Between the shoulder and elbow of a welding robot arm, this link sets the distance of the two axes and carries up to 150 N m in bending. Each end enters a socket of 90 mm bore and 20 mm depth, whose floor is a ledge reaching in to 86 mm. The floors are 289 mm apart.

In each socket, twelve radial M4 countersunk screws, evenly spaced, and one 3 mm pin between two of them sit 14.5 mm from the floor. Both pins lie on the same side. The screws' tips reach a radius of 38.8 mm. Power and signal cables run inside. The wrist end is 497 mm beyond the elbow, so stiffness matters, and so does mass. 200 a year.

Stiffness for little mass calls for a large, thin tube. I turn it from 6061-T6, 92 mm outside with a 6 mm wall. At 150 N m its ends tilt by 150,000 x 289 / (69,000 x 1.51 million) = 0.0004 rad, which is 0.3 mm at the wrist, 425 / 2 + 497 = 710 mm from the tube's middle.

Each end is turned to 89.95 mm over 20.5 mm, so it slides into the socket and seats on the ledge. The length of 289 mm then sets the axis distance, and the larger diameter never touches the socket's mouth.

The wall at the spigots is 5 mm, which gives an M4 screw seven turns of thread. Through the ring of screw holes the stress is about 7 MPa, so strength does not decide. The pin holes are reamed for a press fit, and line up both ends.

The model, in FreeCAD:

```python
"""Upper arm tube."""

import FreeCAD as App
import Part
from FreeCAD import Vector

UPPER_ARM = 425
LEAD = 0.5  # lead-in chamfer
SLIP = 0.05
BEARING_FIT = 0.01
RUN_OUT = {3: 2, 4: 2.5, 6: 3.5, 8: 4}  # a tapped hole is cut so far past its screw's tip; here it goes through the wall
PIN_D, PIN_L = 3, 8  # ISO 2338 pin that clocks each seam


class TubeSeam:
    seat, band = 98, 11
    bore, depth = 90, 20
    screws, thread, screw_l = 12, 4, 10


SUNK = 0.2  # the screws' heads lie so far under the seat round the socket, where a rubber band covers them
AIR = 0.5
ARM_BRANCH = 88
UPPER_TUBE_D, UPPER_TUBE_WALL = 92, 6
UPPER_TUBE_L = UPPER_ARM - 2 * (ARM_BRANCH - TubeSeam.depth)

X, Z = Vector(1, 0, 0), Vector(0, 0, 1)


def turned(*corners):
    """Revolves an outline of (diameter, z) corners about Z."""
    points = [Vector(d / 2, 0, z) for d, z in corners]
    outline = Part.Face(Part.makePolygon(points + points[:1]))
    return outline.revolve(Vector(0, 0, 0), Z, 360)


FLIP = App.Rotation(X, 180)


def spigot_holes(seam, mouth):
    """The male half of a seam: tapped holes and the reamed hole of the pin."""
    z = -seam.band / 2
    screw_l = seam.screw_l + RUN_OUT[seam.thread]
    screw = Part.makeCylinder(seam.thread / 2, screw_l, Vector(seam.seat / 2 - SUNK - screw_l, 0, z), X)
    holes = [screw.rotated(Vector(0, 0, 0), Z, (k + 0.5) * 360 / seam.screws) for k in range(seam.screws)]
    pin_x = seam.seat / 2 - AIR - PIN_L
    holes.append(Part.makeCylinder((PIN_D - BEARING_FIT) / 2, PIN_L + 1, Vector(pin_x - 1, 0, z), X))
    return [hole.transformed(mouth.toMatrix()) for hole in holes]


def arm_tube(root, tip, d, wall, length):
    low, high = root.depth + LEAD, length - tip.depth - LEAD
    root_d, tip_d = root.bore - SLIP, tip.bore - SLIP
    tube = turned(
        (d - 2 * wall, 0),
        (root_d - 2 * LEAD, 0),
        (root_d, LEAD),
        (root_d, low),
        (d, low + 1),
        (d, high - 1),
        (tip_d, high),
        (tip_d, length - LEAD),
        (tip_d - 2 * LEAD, length),
        (d - 2 * wall, length),
    )
    holes = spigot_holes(root, App.Placement(Vector(0, 0, root.depth), App.Rotation()))
    holes += spigot_holes(tip, App.Placement(Vector(0, 0, length - tip.depth), FLIP))
    return tube.cut(holes)


UPPER_ARM_TUBE = (TubeSeam, TubeSeam, UPPER_TUBE_D, UPPER_TUBE_WALL, UPPER_TUBE_L)

result = arm_tube(*UPPER_ARM_TUBE)
Part.show(result)
```
